A ball screw drives a small positioning stage. This part holds the screw's fixed end in the stage's side and carries the motor's mounting.

Datum: screw axis at the stage's side face; outward positive, u horizontal, v up.

- Fits an 18 mm bore in the stage; M2.5 threads at u ±7.5, v ±10.5
- Bearing pair, 12 mm outside, from −5.5 to +2.5, entered from inside
- An M14 × 0.5 ring clamps it; the ring's inner face is at −9.0 and must stand proud
- A locknut, 9.2 mm over corners, turns from 2.5 to 7.5; its set screw at 5.4 is reached from the side at −u
- Coupling starts at 9
- Three 5 mm motor posts with M2.5 screws at (−10.5, 6), (−10.5, −6), (10.5, −6)
- Axial load 280 N at a stall, 600 N in a crash
- Mounting surface 14.3 mm below the axis
- 600 a year

Screw and slide must line up, so the spigot, the seating face and the bearing bore are milled in one set-up from 6061-T6. Anodising follows with the bores masked.

The spigot is 17.98 mm across and 8.7 mm long, which leaves the clamping ring 0.3 mm proud. Outer rings rest on a lip 0.8 mm thick with a 10 mm opening. In a crash its shear stress is 600 N / (π × 12 × 0.8 mm²) = 20 MPa. Behind it, a 13 mm chamber clears the turning locknut, and a 3.3 mm side hole admits the key to its set screw.

The flange is 28 mm square, staying 0.3 mm above the mounting surface, and 8 mm thick, 1 mm short of the coupling. Screw heads are sunk. Each post stands in a 1 mm deep seat, so the seats locate the motor and the screws only clamp.

The part in OpenSCAD (millimetres):

```openscad
// Bearing block. z = 0 lies on the body's side; the spigot carries the screw's two bearings.

$fn = 96;
eps = 0.01;

CLEAR_M25 = 2.9;
FINE_PITCH = 0.5;
EDGE = 0.3;
PILOT_PLAY = 0.02;  // comes off every spigot
RING_T = 3.5;
RING_NOSE = 1;
RING_SPARE = 0.4;
TAP_SHORT = RING_NOSE - RING_SPARE;  // from the bearing's face to the end of the thread
M25_HEAD_BORE = 4.8;
M25_HEAD_DEPTH = 2.7;
STROKE = 3.2;  // carriage, from centre to each hard stop (6.8 degrees)
BODY_W = 60;
SIDE = BODY_W / 2;
NUT_SEAT = 6.8;
NUT_L = 11;
RIGHT_STOP = NUT_SEAT + NUT_L + STROKE;  // the nut meets the bearing cap
END_OD = 12;
END_W = 4;
END_LIP_D = 10;
END_LIP = 0.8;
END_STACK = 2 * END_W;
SPIGOT_D = 18;
CHAMBER_D = 13;
CAP_THREAD = 14;
CAP_RUN_OUT = 0.8;
CAP_PROUD = 0.3;
END_X = RIGHT_STOP + RING_T;
SPIGOT_L = SIDE - RIGHT_STOP - CAP_PROUD;
CHAMBER_FLOOR = END_X + END_STACK + END_LIP - SIDE;
FRAME = 28;
FRAME_CORNER = 0.9;
BLOCK_T = 8;
KEY_HOLE_D = 3.3;  // reaches the locknut's set screw
KEY_HOLE_AT = 5;
BLOCK_SCREWS = [for (u = [-7.5, 7.5], v = [-10.5, 10.5]) [u, v]];
POSTS = [[-10.5, 6], [-10.5, -6], [10.5, -6]];  // the fourth corner stays open for the coupling's key
POST_D = 5;
POST_SEAT = 1;

// Cutter that goes down from z = 0, with an optional chamfer at its mouth.
module bore(d, depth, lead = 0) {
    translate([0, 0, -depth])
        cylinder(d = d, h = depth + eps);
    if (lead > 0)
        translate([0, 0, -lead])
            cylinder(r1 = d / 2, r2 = d / 2 + lead + eps, h = lead + eps);
}

// Thread, run-out and bearing bore for a pair of bearings under a threaded ring.
module ring_seat(thread, run_out, to_bearing, outside, stack) {
    core = to_bearing - TAP_SHORT + run_out;
    bore(thread, core - run_out);
    bore(thread - FINE_PITCH, core);
    translate([0, 0, -core])
        bore(outside, to_bearing + stack - core, EDGE);
}

// Children at each point of a face at height z.
module on(z, points) {
    for (p = points)
        translate([p[0], p[1], z])
            children();
}

// The motor's square with its corners cut.
module frame_outline() {
    hull() {
        square([FRAME, FRAME - 2 * FRAME_CORNER], center = true);
        square([FRAME - 2 * FRAME_CORNER, FRAME], center = true);
    }
}

module frame() {
    hull() {
        translate([0, 0, EDGE])
            linear_extrude(BLOCK_T - 2 * EDGE)
                frame_outline();
        linear_extrude(BLOCK_T)
            offset(delta = -EDGE)
                frame_outline();
    }
}

module spigot() {
    r = (SPIGOT_D - PILOT_PLAY) / 2;
    translate([0, 0, -SPIGOT_L]) {
        cylinder(r1 = r - EDGE, r2 = r, h = EDGE);
        translate([0, 0, EDGE])
            cylinder(r = r, h = SPIGOT_L - EDGE + eps);
    }
}

module block() {
    difference() {
        union() {
            frame();
            spigot();
        }
        on(BLOCK_T, [[0, 0]]) {
            bore(END_LIP_D, BLOCK_T + SPIGOT_L + eps);
            bore(CHAMBER_D, BLOCK_T - CHAMBER_FLOOR, EDGE);
        }
        translate([0, 0, -SPIGOT_L])
            rotate([180, 0, 0])
                ring_seat(CAP_THREAD, CAP_RUN_OUT, RING_T - CAP_PROUD, END_OD, END_STACK);
        on(BLOCK_T, BLOCK_SCREWS) {
            bore(CLEAR_M25, BLOCK_T + eps);
            bore(M25_HEAD_BORE, M25_HEAD_DEPTH);
        }
        on(BLOCK_T, POSTS) {
            bore(POST_D, POST_SEAT, EDGE);
            bore(2.5, BLOCK_T + eps);
        }
        translate([-FRAME / 2, 0, KEY_HOLE_AT])
            rotate([0, -90, 0])
                bore(KEY_HOLE_D, FRAME / 2);
    }
}

block();
```
